This is the rigid frame of a three-finger prosthesis. It fits over a 1.5 mm liner on one wearer's scanned right hand, and leaves wrist, thumb and index finger free. With x toward the thumb, y toward the back of the hand and z toward the fingers, the knuckle axes run along x through (21.2, 0, 116.5), (0.4, 0, 114) and (-19, 0, 108) mm.

Behind each axis sits a 12 mm wide aluminium anchor, to be bonded in. Its heel pushes toward the wrist with up to 1.9 kN, on a 76 mm² face 21 mm behind the axis. An 8 × 3 mm cotter 17.6 mm behind the axis takes the opposite pull. A finger's base, 13 mm wide, is screwed to the front of each anchor. The finger's first link is 16.6 mm wide at the knuckle and up to 18.4 mm at its pad, and swings 90° toward the palm. Four M4 nuts, with hexagons 5.8 mm across flats, come through from the liner at (-5.8, -20.4, 32) on the palm and at (27.7, 24, 59.6), (-2, 24.7, 52) and (-2, 23.2, 73) on the back. The first two also hold a strap that winds round the base of the thumb. The frame is worn wet and outdoors. 150 are needed a year, no two alike.

No two shells are alike, so a mould would serve once. I print the shell in PA12 powder, straight from the scan.

Nylon is soft, so the wall follows the load: 2 to 2.3 mm near the wrist, and 4 mm behind the knuckles. Each anchor's pocket is 0.25 mm larger than the anchor, for epoxy, except at the end of the heel. There metal meets nylon directly, and 1,900 N / 76 mm² = 25 MPa stays well under the nylon's 48 MPa. A slot through the same pocket takes the cotter, so the joint doesn't rest on the glue alone.

In front of the pockets the shell is cut away for the swinging fingers. The four nuts get conical bosses with flat 11 mm seats, and hexagonal holes 6.05 mm across flats that stop them turning. The edges at wrist, thumb and index finger are smooth curves. Near the wrist the edge rises toward the back, so that the wrist can bend.

The model, in CadQuery:

```python
"""Shell, in the brief's frame. Anchors and the rooms for the fingers are drawn in a frame of their own: from the knuckle, x to the fingertip, y to the back of the hand, z across."""

import math
import cadquery as cq


def polar(radius, angle):
    return cq.Vector(radius * math.cos(math.radians(angle)), radius * math.sin(math.radians(angle)))


SEAT_R, SEAT_X = 15, -6
SEAT_CENTRE = cq.Vector(SEAT_X - SEAT_R, 0)
ANCHOR_HALF, ANCHOR_THICK, ANCHOR_ARC, ANCHOR_LUG_X = 6, 4, 60, -11  # past its arc the seat runs straight out to the heel
TAIL_X, TAIL_Y = -21.5, -1.2
COTTER_AT = (-17.6, -10.6, 0)
COTTER_WIDE = 8
COTTER_THICK = 3
COTTER_LONG = 24
BASE_HALF = 6.5
TOE_X = -12
FOOT_Y = -5.2
HUB_HALF = 8.3
CORNER = 1.6  # inside corners left by a 3 mm cutter
PRINT_PLAY = 0.25

# each digit's knuckle, and the half width of its first pad
MIDDLE = ((21.2, 0, 116.5), 9.2)
RING = ((0.4, 0, 114), 9)
LITTLE = ((-19, 0, 108), 8.9)
DIGITS = (MIDDLE, RING, LITTLE)
HAND = [
    ((-25, 14), (26, -14), -18.5, 24, 3),
    ((-23.5, 30), (32, 1), -19, 24, 3.3),
    ((-22, 48), (46, 17), -19, 24, 3.5),
    ((-23, 62), (59, 40), -18, 23, 3.5),
    ((-24.3, 75), (61, 70), -14.8, 21.5, 4.2),
    ((-26.8, 87), (57.5, 90), -12.5, 20, 6),
    ((-28, 95), (55, 104), -11.5, 18, 7),
    ((-27.8, 102), (54, 116), -9.5, 15, 7),
    ((-26.5, 109), (53, 126), -7, 10.5, 6),
]
KNUCKLE_RIDGE = [((-25, 114), (52, 131), -4, 5.5, 5), ((-22, 116), (50, 133), -1.5, 2, 5)]
SHELL_WALL = 2.5
SWELL = [(-0.5, -0.5), (-0.2, -0.5), (0, -0.5), (0.2, 0), (0.7, 0.5), (1.5, 1.5), (1, 1), (0, 0), (0, 0)]
STUMP, STUMP_Y, STUMP_ROUND = [(-40, 79.5), (29.8, 94)], (-7, 13.5), 8
TRIM_Y, TRIM_WAY = -17, cq.Vector(0.7, 1, 0)
WRIST_Z, WRIST_RELIEF = 50, 0.015  # below this height the trim line rises toward the back, so that the wrist can bend
SHELL_TRIM = [(-60, 43), (-37, 38), (-25, 30.5), (-15, 21.5), (-2, 15), (6, 13.5), (10, 17), (9.5, 26), (9, 36), (13, 53), (20, 67), (29, 76), (39, 81), (48, 85), (75, 92)]
SHELL_INDEX = [(29.55, 98), (29.5, 92), (32.3, 86.7), (39, 85.5), (48, 88.5), (56, 93), (70, 102)]
LEDGE, LEDGE_Y = [(-32, 94), (-13, 95.4), (-6, 100.6), (35, 106), (35, 130), (-32, 130)], -8.3  # the palm steps back under the digits
BOND = 0.25  # filled with structural epoxy, on blasted and primed nylon; waxed dummy screws keep it out of the threads
STRAP_THICK = 2
STRAP_SLOPE = -27
STRAP_SCREW = cq.Vector(-5.8, -20.4, 32)
STRAP_FLAT = 22  # along the strap from its screw
THUMB_BEND_R, THUMB_BEND_SLOPE = 22.5, 42  # half a turn behind the thumb: inner radius, slope of the bend's axis
STRAP_BACK_SCREW = 20
STUD_FOOT = 0.6
NUT_HEX = 5.8
SEAT_D, SEAT_THICK, PAD_D, NUT_GRIP = 11, 2.8, 12.4, 3.6  # the shell's boss, the liner's pad in it, and the depth of the buried flange
LINER_SCREWS = [(-2, 24.7, 52), (-2, 23.2, 73)]

SEAT_END = SEAT_CENTRE + polar(SEAT_R, ANCHOR_ARC)
HEEL = SEAT_END + polar((SEAT_END.x - SEAT_CENTRE.x) / math.sin(math.radians(ANCHOR_ARC)), ANCHOR_ARC + 90)


def sloped(angle):
    """A direction in the plane of the palm."""
    return cq.Vector(math.cos(math.radians(angle)), 0, math.sin(math.radians(angle)))


def strap_back_seat():
    """The strap's seat on the back of the hand, past the slanting bend, with x across the strap."""
    slant = THUMB_BEND_SLOPE - STRAP_SLOPE
    lead = (THUMB_BEND_R + STRAP_THICK / 2) * math.pi / math.tan(math.radians(slant))
    way = sloped(THUMB_BEND_SLOPE + slant)
    across = sloped(THUMB_BEND_SLOPE + slant + 90)
    bend_end = STRAP_SCREW + sloped(STRAP_SLOPE) * STRAP_FLAT + cq.Vector(0, 2 * THUMB_BEND_R, 0) + sloped(THUMB_BEND_SLOPE) * lead
    return cq.Plane(bend_end + way * STRAP_BACK_SCREW - cq.Vector(0, STUD_FOOT, 0), across, (0, 1, 0))


STRAP_SEATS = [cq.Plane(STRAP_SCREW, (-1, 0, 0), (0, -1, 0)), strap_back_seat()]
LINER_SEATS = [cq.Plane(point, (1, 0, 0), (0, 1, 0)) for point in LINER_SCREWS]
NUT_SEATS = STRAP_SEATS + LINER_SEATS


def upward(y0, y1, *points):
    """Extrudes a plan from y0 to y1, symmetric about the digit's middle plane, from points (x, half width)."""
    near = [(x, -half) for x, half in points]
    return cq.Workplane("XZ", origin=(0, y0, 0)).polyline(near + list(points[::-1])).close().extrude(y0 - y1)


def anchor_pocket():
    """An anchor, grown by BOND on all sides but its seat and the end of its heel."""
    inner = SEAT_R - ANCHOR_THICK - BOND
    nook_x, nook_y = ANCHOR_LUG_X - BOND, TAIL_Y + BOND
    end_x, end_y = TAIL_X - BOND, FOOT_Y - BOND
    start = math.degrees(math.acos((nook_x - SEAT_CENTRE.x) / inner))
    back_start = SEAT_CENTRE + polar(inner, start)
    half = ANCHOR_HALF + BOND
    corners = cq.selectors.NearestToPointSelector((back_start.x, back_start.y, 0)) + cq.selectors.NearestToPointSelector((nook_x, nook_y, 0))
    return (
        cq.Workplane("XY", origin=(0, 0, -half))
        .moveTo(SEAT_X, 0)
        .threePointArc((SEAT_CENTRE + polar(SEAT_R, ANCHOR_ARC / 2)).toTuple()[:2], SEAT_END.toTuple()[:2])
        .lineTo(HEEL.x, HEEL.y)
        .lineTo(SEAT_CENTRE.x, inner)
        .threePointArc((SEAT_CENTRE + polar(inner, (90 + start) / 2)).toTuple()[:2], back_start.toTuple()[:2])
        .lineTo(nook_x, nook_y)
        .lineTo(end_x, nook_y)
        .lineTo(end_x, end_y)
        .lineTo(SEAT_X, end_y)
        .close()
        .extrude(2 * half)
        .edges(corners)
        .fillet(CORNER - BOND)
    )


def cotter_way():
    """The slot for a cotter, from its floor out through the back of the hand."""
    return (
        cq.Workplane(cq.Plane(COTTER_AT, (0, 0, 1), (0, 1, 0)))
        .slot2D(COTTER_WIDE + BOND, COTTER_THICK + BOND)
        .extrude(2 * COTTER_LONG)
    )


def oval(a, b, power, count):
    """Points round a full oval of half axes a and b, from the top; power 2 is an ellipse."""
    points = []
    for k in range(count):
        w = polar(1, 90 + 360 * k / count)
        r = (abs(w.x) ** power + abs(w.y) ** power) ** (-1 / power)
        points.append((a * w.x * r, b * w.y * r))
    return points


def ring(points):
    return cq.Wire.assembleEdges([cq.Edge.makeSpline(points, periodic=True, parameters=list(range(len(points) + 1)))])


def hand_form(rows, wall):
    """The hand's shape, wall inside the shell's outer face."""
    sections = []
    for (x0, z0), (x1, z1), palm, back, power in rows:
        a, b = cq.Vector(x0, (palm + back) / 2, z0), cq.Vector(x1, (palm + back) / 2, z1)
        middle, across = (a + b) * 0.5, (b - a).normalized()
        size = ((b - a).Length / 2 - wall, (back - palm) / 2 - wall)
        points = oval(*size, power, 32)[:16] + oval(*size, 2.8, 32)[16:]
        sections.append(ring([middle + across * u + cq.Vector(0, v, 0) for u, v in points[24:] + points[:24]]))
    return cq.Workplane(obj=cq.Solid.makeLoft(sections))


def beyond_stump():
    """What lies past the hand's rounded end."""
    (x0, z0), (x1, z1) = STUMP
    palm, back = STUMP_Y
    flare = polar(25, -60)
    profile = [(palm - flare.x, z0 + flare.y), (palm, z0), (back, z0), (back + flare.x, z0 + flare.y), (40, 150), (-40, 150)]
    end = cq.Face.makeFromWires(cq.Wire.makePolygon([cq.Vector(x0, y, z) for y, z in profile], close=True))
    end = end.fillet2D(STUMP_ROUND, [v for v in end.Vertices() if abs(v.Center().z - z0) < 0.01])
    block = cq.Solid.extrudeLinear(end, cq.Vector(x1 - x0, 0, z1 - z0))
    return cq.Workplane(obj=block).faces(">X").edges().filter(lambda e: e.Center().z < z1 + 1).fillet(1)


def opening(line, closing, way=cq.Vector(0, 1, 0), relief=0):
    """What a trim line takes away."""
    along, loops = [0.0], []
    for a, b in zip(line, line[1:]):
        along.append(along[-1] + math.dist(a, b))
    for depth in (-15, 50):
        points = [cq.Vector(x, TRIM_Y, z + depth * relief * max(WRIST_Z - z, 0)) + way * depth for x, z in line + closing]
        edge = cq.Edge.makeSpline(points[: len(line)], parameters=along)
        rest = cq.Wire.makePolygon([*points[len(line) - 1 :], points[0]])
        loops.append(cq.Wire.assembleEdges([edge, *rest.Edges()]))
    return cq.Workplane(obj=cq.Solid.makeLoft(loops, True))


def wrist_opening(line):
    return opening(line, [(100, line[-1][1]), (100, -90), (line[0][0], -90)], TRIM_WAY, WRIST_RELIEF)


def liner_outside():
    """The liner's outer face, with a flat pad round each of the four nuts."""
    liner = hand_form(HAND, SHELL_WALL).cut(beyond_stump())
    for seat in NUT_SEATS:
        liner = liner.union(cq.Workplane(seat).workplane(offset=-SEAT_THICK).circle(PAD_D / 2).extrude(-2 * SEAT_THICK))
    return liner


def digit_room(digit):
    """The pocket for an anchor, and the room in front of it for the base and the main link."""
    knuckle, pad = digit
    seat_r = SEAT_R - 0.3
    near, far = HUB_HALF + 0.5, HUB_HALF + (5 if digit is LITTLE else 0.5)
    room = (
        cq.Workplane("XY", origin=(0, 0, -near))
        .moveTo(SEAT_CENTRE.x + seat_r, 0)
        .threePointArc(
            (SEAT_CENTRE + polar(seat_r, ANCHOR_ARC / 2)).toTuple()[:2],
            (SEAT_CENTRE + polar(seat_r, ANCHOR_ARC)).toTuple()[:2],
        )
        .lineTo(HEEL.x, HEEL.y - 0.3)
        .lineTo(HEEL.x, 30)
        .lineTo(20, 30)
        .lineTo(20, -20)
        .lineTo(SEAT_CENTRE.x + seat_r, -20)
        .close()
        .extrude(near + far)
    )
    room = room.union(upward(-20, 20, (4, HUB_HALF), (7, pad + 0.5), (20, pad + 0.5)))  # clears the first pad
    room = room.union(anchor_pocket())
    room = room.union(cotter_way())  # the cotter stands on its floor, and epoxy fills the rest
    toe = upward(-20, FOOT_Y + 0.5, (TOE_X - 0.5, BASE_HALF + 0.6), (ANCHOR_LUG_X + 1, BASE_HALF + 0.6), (0, HUB_HALF))
    room = room.union(toe.edges("|Y").edges("<X").fillet(2.4))
    if digit is MIDDLE:  # its toe's pocket runs out toward the index finger
        room = room.union(
            cq.Workplane("XY")
            .polyline([(TOE_X - 0.5, -20), (0, -20), (0, FOOT_Y + 0.5), (TOE_X - 0.5, FOOT_Y + 0.5)])
            .close()
            .extrude(-(HUB_HALF + 1))
        )
    return cq.Workplane(obj=room.val().moved(cq.Location(cq.Plane(knuckle, (0, 0, 1), (-1, 0, 0)))))


def make_shell():
    """The rigid frame."""
    swollen = [(a, b, palm - more[0], back + more[1], power) for (a, b, palm, back, power), more in zip(HAND, SWELL)]
    shell = hand_form(swollen + KNUCKLE_RIDGE, 0)
    boss = cq.Solid.makeCone(SEAT_D, SEAT_D / 2, 2 * SEAT_THICK, cq.Vector(0, 0, -2 * SEAT_THICK), cq.Vector(0, 0, 1))
    for seat in NUT_SEATS:
        shell = shell.union(cq.Workplane(obj=boss.moved(cq.Location(seat))))
    shell = shell.cut(liner_outside())
    shell = shell.cut(wrist_opening(SHELL_TRIM))
    shell = shell.cut(opening(SHELL_INDEX, [(70, 150), (SHELL_INDEX[0][0], 150)]))
    shell = shell.cut(cq.Workplane("XZ", origin=(0, LEDGE_Y, 0)).polyline(LEDGE).close().extrude(10))
    for digit in DIGITS:
        shell = shell.cut(digit_room(digit))
    for seat in NUT_SEATS:
        shell = shell.cut(cq.Workplane(seat).polygon(6, NUT_HEX + PRINT_PLAY, circumscribed=True).extrude(-NUT_GRIP))
    return shell


result = make_shell()
```
